The steering handle of a pallet truck tilts on a 16 mm hinge pin. At each end the pin finishes flush with an 8 mm steel plate whose rounded end is 84 mm across and centred on the pin. The pin has an M8 thread, 14 mm deep, in each end, but nothing yet keeps it from sliding out sideways.

Design the cover for one end. It should hold the pin in and hide the plate's other holes, which lie up to 32 mm from the centre. Operators' hands and sleeves brush past it all day, so no screw head may stand proud and no edge may catch. It turns with the plate and carries no load but knocks. We need 400 a year.

A shape this small and round, at 400 a year and with no real load, doesn't justify a mould. It is printed in PA12 powder, which is tough enough for knocks.

The cap is 82 mm across, 1 mm inside the plate's rim, and covers all the holes. A central boss of 24 mm is wider than the 16 mm pin, so it rests on the plate and blocks the pin's way out. An M8 x 20 button-head screw pulls it down and reaches 10.4 mm into the thread.

The screw and its washer sit in a recess over an 8 mm floor. The head ends level with the cap's top at 14 mm. This top is a raised ring, 44 mm across, whose side drops steeply by 2 mm; beyond it the outside slopes down to a low, rounded rim. Left sharp, the ring's outer edge and the 26 mm mouth of the recess would catch a sleeve, so both are rounded to a 1 mm radius.

The underside is hollowed by up to 6 mm between boss and rim. Only those two touch the plate, so the cap seats without rocking.

The part in CadQuery (millimetres):

```python
"""Hinge cap."""

import cadquery as cq

CLEAR = {3: 3.4, 4: 4.5, 5: 5.5, 6: 6.6, 8: 9, 10: 11}
BARREL = 84

CAP_SEAT = 8

# (diameter, z) corners
profile = [
    (CLEAR[8], 0),
    (24, 0),
    (24, 6),
    (54, 6),
    (BARREL - 10, 0),
    (BARREL - 2, 0),
    (BARREL - 2, 4),
    (58, 12),
    (46, 12),
    (44, 14),
    (26, 14),
    (24, CAP_SEAT),
    (CLEAR[8], CAP_SEAT),
]


def rim(diameter, z):
    """Picks the circular edge of the given diameter at height z."""
    return lambda e: abs(e.radius() - diameter / 2) < 1e-3 and abs(e.Center().z - z) < 1e-3


result = (
    cq.Workplane("XZ")
    .polyline([(d / 2, z) for d, z in profile])
    .close()
    .revolve(360, (0, 0, 0), (0, 1, 0))
    .edges("%CIRCLE").filter(rim(BARREL - 2, 4)).fillet(2)
    .edges("%CIRCLE").filter(rim(58, 12)).fillet(4)
    .edges(">Z").fillet(1)
)
```
